- Keeps two gripper jaws centred: it meshes with two racks that slide in opposite directions, 22.5 mm each.
- Datum: the pinion's axis. The racks' pitch lines lie 12 mm either side; module 1, 20° pressure angle.
- The racks are cut into 14 mm rods of 45 HRC steel, whose axes lie 18 mm from the datum, so their teeth are short: 7.2 mm at the pitch line and about 10 mm where the pinion's tips reach.
- Bearing: drawn-cup needle bearing, 10 mm outside, 9 mm long, pressed in.
- Room: a 28 mm pocket, with a steel shim on either side.
- Worst load: 520 N from each rack at once, with one jaw blocked. It normally runs almost unloaded, in grease.
- It is pushed in endways between the racks at assembly.
- 300 a year.

A pitch radius of 12 mm at module 1 gives 24 teeth, with no undercut at 20°. The full stroke turns the pinion by 22.5 / 12 rad, or 107°.

The teeth see about 820 MPa of contact stress when a jaw is blocked. I hob them in 16MnCr5 and case harden them, which gives a hard flank over a tough core; the softer racks then set the limit.

The width is 10 mm, which covers the rack teeth to within 0.3 mm of the pinion's tips, and it houses the 9 mm bearing completely. At the very tips the chamfers leave 8.8 mm against the racks' 9.8 mm, still more than the 7.2 mm that carries the load at the pitch line. Bore and faces are ground after hardening, the bore to 9.99 mm to grip the bearing's cup. Chamfers of 0.6 mm on the tooth ends lead the pinion in between the racks.

The model, in CadQuery:

```python
"""Pinion."""

import math
import cadquery as cq

LEAD_IN = 0.3
MODULE, TEETH, PRESSURE_ANGLE, BACKLASH = 1, 24, 20, 0.06
PITCH_R, TOOTH_PITCH, DEDENDUM = MODULE * TEETH / 2, math.pi * MODULE, 1.25 * MODULE
PINION_W, PINION_BORE = 10, 9.99  # 10 N6
TOOTH_CHAMFER = 0.6  # leads the pinion in between the racks


def flank_point(radius, side, turn):
    """A point on the involute of the tooth that lies at the angle turn; side 0 is the tooth's middle."""
    pressure = math.radians(PRESSURE_ANGLE)
    roll = math.acos(min(1, PITCH_R * math.cos(pressure) / radius))
    angle = (TOOTH_PITCH / 2 - BACKLASH) / (2 * PITCH_R) + math.tan(pressure) - pressure - math.tan(roll) + roll
    return radius * math.cos(turn + side * angle), radius * math.sin(turn + side * angle)


root_r, base_r, tip_r = PITCH_R - DEDENDUM, PITCH_R * math.cos(math.radians(PRESSURE_ANGLE)), PITCH_R + MODULE
radii = [base_r + (tip_r - base_r) * (k / 5) ** 2 for k in range(6)]
step = 2 * math.pi / TEETH

profile = cq.Workplane("XY").moveTo(*flank_point(root_r, -1, step / 2))
for k in range(TEETH):
    turn = (k + 0.5) * step
    profile = (
        profile.lineTo(*flank_point(base_r, -1, turn))
        .spline([flank_point(r, -1, turn) for r in radii[1:]], includeCurrent=True)
        .threePointArc(flank_point(tip_r, 0, turn), flank_point(tip_r, 1, turn))
        .spline([flank_point(r, 1, turn) for r in radii[-2::-1]], includeCurrent=True)
        .lineTo(*flank_point(root_r, 1, turn))
        .threePointArc(flank_point(root_r, 0, turn + step / 2), flank_point(root_r, -1, turn + step))
    )

pinion = (
    profile.close()
    .extrude(PINION_W)
    .cut(cq.Workplane("XY").circle(PINION_BORE / 2).extrude(PINION_W))
    .edges("%CIRCLE")
    .edges(cq.selectors.RadiusNthSelector(0))
    .chamfer(LEAD_IN)
)
for z, inward in ((0, 1), (PINION_W, -1)):
    pinion = pinion.cut(
        cq.Workplane("XZ")
        .polyline([
            (tip_r - TOOTH_CHAMFER, z),
            (tip_r + TOOTH_CHAMFER, z),
            (tip_r + TOOTH_CHAMFER, z + inward * 2 * TOOTH_CHAMFER),
        ])
        .close()
        .revolve(360, (0, 0, 0), (0, 1, 0))
    )

result = pinion
```
